In the rear bay of a floor scrubber, cable looms cross above wet machinery, and they need a support that also holds the plugs where hood and step are disconnected. Measured from the machine's middle, its tail and the top of the frame plate, four hood plugs lie 50 to 152 mm right, 410 forward and 262 up; four step plugs stand upright 213 forward and 144 up, at 140 and 120 left and at 76 and 94 right. The plate offers M6 threads at 130 left and 101.5 right, both 207 forward, and at 193 right, 430 forward; motors begin 233 mm to either side, and the hood's floor is 343 mm up. A 48 mm exhaust pipe rises to that floor at 180 right, 245 forward. The squeegee's lift stands in the middle: its posts, within 42 mm to either side, reach 230 forward at the foot and 224 higher up, and its motor's socket, 17 mm wide, reaches 235 forward with its underside 252.8 up. Ten cable saddles go on with M5 screws and nuts; 300 a year.

A table on three legs puts the looms above the wet and leaves the bay open beneath. I cut and bend it from one sheet of 2 mm 5052 aluminium, which bends without cracking and needs no paint in damp air.

The top's underside is 250 mm above the plate, so the hood's plugs rest on it. The legs are bent down from its edges and end in feet with 7 mm holes over the M6 threads. The two rear legs do a second job: they are 40 and 63 mm wide, and the step's plugs stand against them. The wider one also takes a saddle for the loom that drops from the top. A cable tie round the narrow leg holds its two; round the wide leg it would catch the loom, so there the tie goes through a 5 mm hole, 104 mm right and 164 mm up, and round the leg's left edge.

The third leg is on the right, further forward, beside the hood's plugs, where hands push and pull. The top stays within 212 mm of the middle, clear of the motors. Its right rear corner is cut back to 140 mm, 16 mm short of the exhaust pipe, and its rear edge passes the lift's posts by 7 mm. A straight edge would run 4 mm under the lift's socket with only 0.8 mm between, which welds and bends can use up. So the edge has a notch there, 30 mm wide and 8 mm deep, which clears the socket by 4 mm in front and 6 mm at either side. Nine 5.5 mm saddle holes are in the top and one is in the leg.

CAD program (FreeCAD, mm):

```python
"""Loom tray. It carries the looms across the rear of the bay, and their plug pairs clear of the wet.

x runs to the right from the machine's middle, y forward from its tail, and z up from the floor, 226 mm below the top of the frame plate.
"""

import math

import FreeCAD as App
import Part
from FreeCAD import Vector

PLATE_Z, PLATE_T = 218, 8  # underside of the frame plate
PLATE_TOP = PLATE_Z + PLATE_T
LOOM_TRAY_T, LOOM_TRAY_Y, LOOM_TRAY_Z, LOOM_TRAY_X = 2, 222, 476, 178
LOOM_LEGS, LOOM_SIDE_LEG = ((-150, -110), (70, 133)), (400, 460)
X, Y, Z = Vector(1, 0, 0), Vector(0, 1, 0), Vector(0, 0, 1)
SIDES = (-1, 1)


def outline(points, radius=0):
    """A polygon with rounded corners; a point's third number is its own radius."""
    flat = [Vector(p[0], p[1], 0) for p in points]
    corners = []
    for i, p in enumerate(flat):
        r = points[i][2] if len(points[i]) > 2 else radius
        if not r:
            corners.append((p,))
            continue
        back = (flat[i - 1] - p).normalize()
        ahead = (flat[(i + 1) % len(flat)] - p).normalize()
        half = back.getAngle(ahead) / 2
        reach = r / math.tan(half)
        middle = p + (back + ahead).normalize() * (r / math.sin(half) - r)
        corners.append((p + back * reach, middle, p + ahead * reach))
    edges = []
    for corner, following in zip(corners, corners[1:] + corners[:1]):
        if len(corner) == 3:
            edges.append(Part.Arc(*corner).toShape())
        edges.append(Part.LineSegment(corner[-1], following[0]).toShape())
    return Part.Face(Part.Wire(edges))


def prism(face, axis, start, end):
    """Extrudes a face in (y, z) along x, in (x, z) along y, or in (x, y) along z."""
    turn, way = {"x": (App.Rotation(Vector(1, 1, 1), 120), X), "y": (App.Rotation(X, 90), Y), "z": (App.Rotation(), Z)}[axis]
    face.Placement = App.Placement(way * start, turn)
    return face.extrude(way * (end - start))


def rods(points, axis, d, length):
    return [Part.makeCylinder(d / 2, length, Vector(*p), axis) for p in points]


def level(points, z):
    return [(p[0], p[1], z) for p in points]


def folded(line, t, radius):
    """The section of sheet that is bent at right angles along a middle line."""
    points = [Vector(p[0], p[1], 0) for p in line]
    ways = [(b - a).normalize() for a, b in zip(points, points[1:])]
    faces = []
    for side in SIDES:
        shifts = [Z.cross(w) * (side * t / 2) for w in ways]
        corners = [(p + a + b, radius if u.cross(w).z * side > 0 else radius + t) for p, a, b, u, w in zip(points[1:], shifts, shifts[1:], ways, ways[1:])]
        faces.append([(p.x, p.y, r) for p, r in [(points[0] + shifts[0], 0), *corners, (points[-1] + shifts[-1], 0)]])
    return outline(faces[0] + faces[1][::-1])


SADDLE_REACH = 14


def saddle(point, normal, along):
    """The place and direction of a saddle's screw, for a bundle that runs past point."""
    return Vector(*point) - along.cross(normal) * SADDLE_REACH, normal


HAND = {-1: "left", 1: "right"}
SADDLES = {
    **{name: saddle((x, y, LOOM_TRAY_Z + LOOM_TRAY_T), Z, way) for name, x, y, way in (
        ("tray_front", 25, 430, Y), ("tray_rear", 25, 335, Y * -1), ("tray_left", -120, 260, Y), ("tray_right", 115, 265, Y), ("hose", -195, 345, Y * -1))},
    **{f"{HAND[s]}_{name}": saddle((x + s * 14, y, LOOM_TRAY_Z), Z * -1, Y * s) for name, x, y in (("charge_rear", -70, 290), ("charge_front", -85, 370)) for s in SIDES},
    "loop": saddle((115, LOOM_TRAY_Y - LOOM_TRAY_T / 2, 430), Y * -1, Z),
}


def saddle_holes(d, depth):
    """The screw holes of the saddles."""
    return [Part.makeCylinder(d / 2, 2 * depth, point - normal * depth, normal) for point, normal in SADDLES.values()]


LOOM_FEET = [*((sum(x) / 2, LOOM_TRAY_Y - 15) for x in LOOM_LEGS), (LOOM_TRAY_X + 15, sum(LOOM_SIDE_LEG) / 2)]

t, x, y = LOOM_TRAY_T, LOOM_TRAY_X, LOOM_TRAY_Y
top, foot = LOOM_TRAY_Z + t / 2, PLATE_TOP + t / 2
notch = [(-15, y + 9, 2), (-15, y + 17, 2), (15, y + 17, 2), (15, y + 9, 2)]  # clears the motor socket of the squeegee's lift
tray = prism(outline([(-212, y + 9), *notch, (140, y + 9), (140, 290), (x - 9, 320), (x - 9, 470), (-40, 470), (-40, 385), (-212, 385)], 4), "z", LOOM_TRAY_Z, LOOM_TRAY_Z + t)
legs = [prism(folded([(y + 13, top), (y, top), (y, foot), (y - 25, foot)], t, t), "x", *leg) for leg in LOOM_LEGS]
legs.append(prism(folded([(x - 13, top), (x, top), (x, foot), (x + 25, foot)], t, t), "y", *LOOM_SIDE_LEG))
part = tray.multiFuse(legs).removeSplitter()

holes = rods(level(LOOM_FEET, PLATE_TOP), Z, 7, t)
holes += rods([(104, y - t / 2, PLATE_TOP + 164)], Y, 5, t)  # for the cable tie that holds the step's right plugs
holes += saddle_holes(5.5, t)

result = part.cut(holes)
Part.show(result)
```
